Design the output end of a planetary gearbox: it carries the shaft bearings and bolts to the robot. z = 0 is the joint with the ring gear; z runs outward.

1. Ring: 115 mm across, 94 mm socket; eight M5 screws on a 104 mm circle, from 22.5°, entering 11 mm; four 6 mm coiled spring pins on the same circle, from 0°, entering 8 mm.
2. Robot: face at z = 31, pilot 80 h7 x 4, four M10 x 16 threads on a 100 mm circle, on the diagonals.
3. Two tapered roller bearings, cups 62 x 14, backs at z = 2.5 and 7.5, facing each other. Their cages stand out a little into the gap between the backs, which must stay open round them.
4. Shaft seal 65 x 7, ending at z = 35.
5. A disc on the shaft turns up to z = -16.
6. Bearing loads: 4,400 N outer, 2,300 N inner, radially; 1,050 N axially.
7. Cups must stay tight at 80 °C. Keep it light.

The cups must stay put in a light housing that gets hot. I take 6061-T6, turned in two chuckings, drilled and tapped from both sides.

From 20 to 80 °C aluminium grows 62 x 11.5e-6 x 60 = 0.043 mm more than the steel cups, and cups are made up to 0.016 mm under 62. Seats of 61.95 mm would leave the smallest cup 0.034 mm of grip, gone at 68 °C. So the seats are 61.925 ± 0.01 mm, which gives it at least 0.049 mm, and the housing is warmed for pressing. A 5 mm rib between the seats takes both cup backs. Its bore is 55 mm, leaving the cages the whole 5 mm.

The inner cup reaches back to z = -11.5, so the spigot runs to -12.5 to support all of it and stays 3.5 mm off the turning disc. It is 93.95 mm across, centres the ring and carries an O-ring groove.

The spring-pin holes are simply drilled, 6 mm and 8.5 deep, because coiled pins make up for small errors. The seal sits in a 65 mm bore that stops on a step at z = 28.

The part in build123d (millimetres):

```python
"""Front housing."""

import math
from build123d import *

BODY_D = 115
ADAPTER_L, REAR_L, RING_L, FRONT_L = 50, 16.5, 98, 31
PILOT_D, PILOT_L = 80 - 0.015, 4  # the middle of 80 h7
EDGE, SMALL_EDGE, LEAD_IN = 0.5, 0.3, 1  # chamfers
X_REAR = ADAPTER_L
X_RING = X_REAR + REAR_L
X_FRONT = X_RING + RING_L
X_FACE = X_FRONT + FRONT_L
PITCH = {5: 0.8, 6: 1, 8: 1.25, 10: 1.5}  # ISO metric coarse
TAP_DRILL = {5: 4.2, 6: 5, 8: 6.8, 10: 8.5}
DRILL_POINT = 140
TAP_RUN_OUT = 3  # pitches of drilled hole under a thread
SPIGOT_PLAY = 0.05  # the inner cup swells the front spigot, which leaves 0.02 there
CUP_GRIP = 0.075  # on a cup of full size; with the seat held to 0.01 either way, the smallest cup stays tight at 80 C
MOUNT_PCD, MOUNT_M, MOUNT_THREAD_L = 100, 10, 16
DIAGONAL = 45
SPIGOT_D = 94
TIE_M = 5
TIE_COUNT = 8
TIE_PCD = 104
TIE_ANGLE = 180 / TIE_COUNT  # each hole lies under a tooth of the ring
TIE_THREAD_L = 13
SPRING_PIN_D = 6
SPRING_PIN_COUNT = 4
SPRING_PIN_DEPTH = 8.5
GLAND_W = 2.7
GLAND_DEPTH = 1.5
FRONT_GLAND_AT = 4
BEARING_D = 62
CONE_W = 18
CUP_W = 14
RIB_W, RIB_BORE = 5, 55  # both cages stand out past their cups into the rib's bore; a 32007 X wants 4 at least there (Ca)
SHAFT_CLIP_T = 1.5
SHIM_T = 1
SEAL_D = 65
SEAL_W = 7
CUP_SEAT_D = BEARING_D - CUP_GRIP
X_SEAL = X_FACE + PILOT_L - SEAL_W
X_OUTPUT_CLIP = X_SEAL - SHAFT_CLIP_T
X_OUTER_BEARING = X_OUTPUT_CLIP - SHIM_T - CONE_W
X_RIB = X_OUTER_BEARING - RIB_W
FRONT_SPIGOT_L = X_FRONT - (X_RIB - CUP_W - LEAD_IN)


def polar(radius, degrees):
    return radius * math.cos(math.radians(degrees)), radius * math.sin(math.radians(degrees))


def bolt_circle(diameter, count, start=0):
    return [polar(diameter / 2, start + 360 * k / count) for k in range(count)]


def chamfered(corners):
    """(diameter, z) corners; a third number is the chamfer at that corner."""
    points = []
    for k, (d, z, *size) in enumerate(corners):
        if not size:
            points.append((d, z))
            continue
        for other in (corners[k - 1], corners[(k + 1) % len(corners)]):
            share = size[0] / math.hypot((other[0] - d) / 2, other[1] - z)
            points.append((d + (other[0] - d) * share, z + (other[1] - z) * share))
    return points


def half_section(corners):
    """The sketch that a turned piece is revolved from."""
    with BuildSketch(Plane.XZ) as sketch:
        with BuildLine():
            Polyline(*[(d / 2, z) for d, z in chamfered(corners)], close=True)
        make_face()
    return sketch.sketch


def groove(inner_d, outer_d, middle, width):
    return half_section([(inner_d, middle - width / 2), (outer_d, middle - width / 2), (outer_d, middle + width / 2), (inner_d, middle + width / 2)])


def point_length(d):
    return d / 2 / math.tan(math.radians(DRILL_POINT / 2))


def drilled_depth(m, length):
    return length + TAP_RUN_OUT * PITCH[m]


def blind_hole(d, depth, drill_d, drill_depth, edge):
    """A tapped or reamed hole with its chamfer and drill point, going down from z = 0."""
    with BuildPart() as hole:
        revolve(half_section([(0, 0), (d + 2 * edge, 0), (d, -edge), (d, -depth), (drill_d, -depth), (drill_d, -drill_depth), (0, -drill_depth - point_length(drill_d))]), Axis.Z)
    return hole.part


def tapped_hole(m, length):
    return blind_hole(m, length, TAP_DRILL[m], drilled_depth(m, length), SMALL_EDGE)


def spring_pin_hole():
    with BuildPart() as hole:
        revolve(half_section([(0, 0), (SPRING_PIN_D + 2 * SMALL_EDGE, 0), (SPRING_PIN_D, -SMALL_EDGE), (SPRING_PIN_D, -SPRING_PIN_DEPTH),
                              (0, -SPRING_PIN_DEPTH - point_length(SPRING_PIN_D))]), Axis.Z)
    return hole.part


def facing_down(points, z=0):
    return [Location((x, y, z), (180, 0, 0)) for x, y in points]


def facing_up(points, z=0):
    return [Location((x, y, z)) for x, y in points]


TIE_HOLES = bolt_circle(TIE_PCD, TIE_COUNT, TIE_ANGLE)
SPRING_PIN_HOLES = bolt_circle(TIE_PCD, SPRING_PIN_COUNT)
MOUNT_HOLES = bolt_circle(MOUNT_PCD, 4, DIAGONAL)
FRONT_END = FRONT_L + PILOT_L
FRONT_RIB, FRONT_CUP_SEAT, FRONT_SEAL_SEAT = X_RIB - X_FRONT, X_OUTER_BEARING - X_FRONT, X_SEAL - X_FRONT

spigot = SPIGOT_D - SPIGOT_PLAY
with BuildPart() as housing:
    revolve(half_section([(CUP_SEAT_D, -FRONT_SPIGOT_L, LEAD_IN), (spigot, -FRONT_SPIGOT_L, LEAD_IN), (spigot, 0), (BODY_D, 0, EDGE), (BODY_D, FRONT_L, SMALL_EDGE),
                          (PILOT_D, FRONT_L), (PILOT_D, FRONT_END, EDGE), (SEAL_D, FRONT_END, EDGE), (SEAL_D, FRONT_SEAL_SEAT), (CUP_SEAT_D, FRONT_SEAL_SEAT, EDGE),
                          (CUP_SEAT_D, FRONT_CUP_SEAT), (RIB_BORE, FRONT_CUP_SEAT), (RIB_BORE, FRONT_RIB), (CUP_SEAT_D, FRONT_RIB)]), Axis.Z)
    revolve(groove(SPIGOT_D - 2 * GLAND_DEPTH, BODY_D, -FRONT_GLAND_AT, GLAND_W), Axis.Z, mode=Mode.SUBTRACT)
    with Locations(*facing_up(MOUNT_HOLES, FRONT_L)):
        add(tapped_hole(MOUNT_M, MOUNT_THREAD_L), mode=Mode.SUBTRACT)
    with Locations(*facing_down(TIE_HOLES)):
        add(tapped_hole(TIE_M, TIE_THREAD_L), mode=Mode.SUBTRACT)
    with Locations(*facing_down(SPRING_PIN_HOLES)):
        add(spring_pin_hole(), mode=Mode.SUBTRACT)

result = housing.part
```
